A magnetic chuck is held on a grinder's table by one clamp at each end, 400 clamps a year. Please design the clamp.

Datum: the axis of the clamp's M12 socket screw on the table's top, x away from the chuck. The screw pulls on a nut in a 14 mm T-slot that runs along x. The chuck's end face is at x = -10. In it is a ledge 14 deep, from z = 12 to z = 30, and the clamp presses on the ledge's floor. The machined land on the table reaches to x = 42 and is 64 wide.

When the table runs into its end cushion at about 10.6 m/s², chuck and work together push with 3.9 kN. To hold that by friction, each clamp must press on the ledge with 11 kN. Coolant runs over everything.

The clamp is a lever: toe on the ledge, heel on the table, screw between. The nearer the screw is to the toe, the more of its pull gets there. The toe bears about 15.5 from the screw and the heel 33, so 33/48.5, or two thirds, reaches the chuck. 11 kN at the toe then need about 16 kN in the screw, which an M12 gives easily.

It is sawn from drawn C45 bar, 50 x 25, to 60 long, so only the step underneath is milled. The step is 12 high like the ledge, so the clamp sits level. Above it 13 of steel remain, 5 below the ledge's roof. The toe reaches 11 in.

The weakest section is at the 13.5 hole: 11 kN x 15.5 on 36.5 x 13 gives about 170 MPa, well within C45. The heel ends at 39, still on the land. It is blackened, which slows rust but does not stop it.

CAD program (OpenSCAD, mm):

```openscad
// Chuck clamp.

$fn = 96;

eps = 0.01;

CLEARANCE = 13.5;  // M12, ISO 273 medium
CHUCK_LEDGE = 12;
CHUCK_CLAMP_SIZE = [[-21, 39], [-25, 25], [0, 25]];
CHUCK_CLAMP_HEEL = 27;  // two thirds of the screw's pull reach the toe

module block(xs, ys, zs) {
    translate([xs[0], ys[0], zs[0]])
        cube([xs[1] - xs[0], ys[1] - ys[0], zs[1] - zs[0]]);
}

module clamp() {
    xs = CHUCK_CLAMP_SIZE[0];
    ys = CHUCK_CLAMP_SIZE[1];
    zs = CHUCK_CLAMP_SIZE[2];

    difference() {
        block(xs, ys, zs);
        block([xs[0] - eps, CHUCK_CLAMP_HEEL], [ys[0] - eps, ys[1] + eps], [-eps, CHUCK_LEDGE]);
        // Clearance hole for the screw
        translate([0, 0, -eps])
            cylinder(d = CLEARANCE, h = zs[1] + 2 * eps);
    }
}

clamp();
```
